- Upright plate on top of a dispenser's carriage; it carries a spacing drive, a cable shelf and the head's connectors. Two carriages share the design.
- Datum: carriage centre, at the lower screw row; x right, z up.
- Front: a carrier plate overlaps it up to z = 17, with M5 screws at x = ±55 and 4 mm dowels at x = ±42, all at z = 0.
- Rear: a drive block, M4 threads at x = ±11, z = −3 and 39, with dowels at x = 0 on the same heights. Thrust along x: 500 N, 900 N peak.
- Rear: a shelf, M4 at x = ±62, z = 48 and 74.
- Top edge, at z = 133: a chain bracket, M4 at x = −67 and −43.
- Right edge: a 4 mm buffer, M3, at z = 28. Carriages close to 164 mm between centres.
- Connectors to the front: two 16 mm sockets, which carry the heaters' 220 V, two M5 air elbows, one way for loose tubes. An M5 fitting feeds each elbow from the rear, in the same thread.
- Rear: an M4 earth screw at x = 45, z = 97.
- 240 a year.

The neighbours set the outline. Two carriages at 164 mm with a 4 mm buffer between them leave 160 mm of width, and the chain bracket sets the top. I make the plate 160 × 150 mm, reaching 17 mm below the screw row.

It is milled from 8 mm 6061-T6 and anodised. That thickness lets M4 threads enter the top edge with 2 mm of metal on each side, and gives M5 and M4 screws a full thread through the face. The anodised coat insulates, so it is left off under the earth screw and under the sockets' nuts; a fault in the 220 V must find its way to earth.

The carrier plate covers the drive block's lower screws. All four heads therefore sink 5 mm into the front, which leaves 3 mm under them. Dowels at both joints take the thrust, so that the screws only clamp and the drive stays in line.

Sockets and tube way share one hole size, 16.5 mm, in a row near the top, at x = ±63 and 0. There they are clear of the carrier plate and easy to reach.

The model, in CadQuery:

```python
"""Blue plate.

The solid's origin is the plate's centre, 58 above the brief's datum; x is right, z is up, and the front looks toward -y.
The constants give places in the machine, where the brief's datum is at z = 1117.
"""

import cadquery as cq

SIDES = (-1, 1)


def corners(a, b):
    return [(i * a, j * b) for i in SIDES for j in SIDES]


PITCH = {3: 0.5, 4: 0.7}
CLEARANCE = {4: 4.5}  # ISO 273
COUNTERBORE = {4: 8}
SLIP = 4.02
DRILL_POINT = 0.3  # of the diameter, at 118 degrees
BLUE_PLATE = (160, 8, 150)
BLUE_PLATE_Z = 1175
BLUE_PLATE_SCREWS = [(s * 55, 1117) for s in SIDES]
BLUE_PLATE_PINS = [(s * 42, 1117) for s in SIDES]
PITCH_BUFFER_Z = 1145
SOCKETS, SOCKET_HOLE = [(s * 63, 1229) for s in SIDES], 16.5
PLATE_PORTS, LEAD_HOLE = [(-31, 1216), (29, 1230)], (0, 1229)
SHELF_SCREWS = [(s * 62, z) for s in SIDES for z in (1165, 1191)]
CARRIAGE_EARTH = (45, 1214)
CHAIN_POST_X = -55
CHAIN_POST_SCREWS = [CHAIN_POST_X + s * 12 for s in SIDES]
SCREW_AXIS_Z = 1135
MOUNT_SCREWS = [(x, SCREW_AXIS_Z + z) for x, z in corners(11, 21)]
MOUNT_PINS = [(0, SCREW_AXIS_Z + s * 21) for s in SIDES]


def local(points):
    """Places in the machine, (x, z), as the plate sees them."""
    return [(x, z - BLUE_PLATE_Z) for x, z in points]


def blind_thread(m, deep):
    """A threaded hole down from the origin, with a tapping hole that ends in the drill's point."""
    drill = m - PITCH[m]
    bottom = deep + 3 * PITCH[m]
    return (
        cq.Workplane("XZ")
        .polyline([
            (0, 0),
            (m / 2, 0),
            (m / 2, -deep),
            (drill / 2, -deep),
            (drill / 2, -bottom),
            (0, -bottom - DRILL_POINT * drill),
        ])
        .close()
        .revolve(360, (0, 0), (0, 1))
    )


def make_blue_plate():
    w, t, h = BLUE_PLATE
    plate = (
        cq.Workplane("XY")
        .box(w, t, h)
        .edges("|Y")
        .fillet(3)
        .faces("<Y")
        .workplane(origin=(0, 0, 0))
        .pushPoints(local(SOCKETS + [LEAD_HOLE]))
        .hole(SOCKET_HOLE)
        .pushPoints(local(PLATE_PORTS + BLUE_PLATE_SCREWS))
        .hole(5)
        .pushPoints(local(SHELF_SCREWS + [CARRIAGE_EARTH]))
        .hole(4)
        .pushPoints(local(MOUNT_SCREWS))
        .cboreHole(CLEARANCE[4], COUNTERBORE[4], 5)
        .pushPoints(local(BLUE_PLATE_PINS + MOUNT_PINS))
        .hole(SLIP)
    )
    for x in CHAIN_POST_SCREWS:
        plate = plate.cut(blind_thread(4, 8).translate((x, 0, h / 2)))
    pitch_buffer = blind_thread(3, 6).rotate((0, 0, 0), (0, 1, 0), 90)
    return plate.cut(pitch_buffer.translate((w / 2, 0, PITCH_BUFFER_Z - BLUE_PLATE_Z)))


result = make_blue_plate()
```
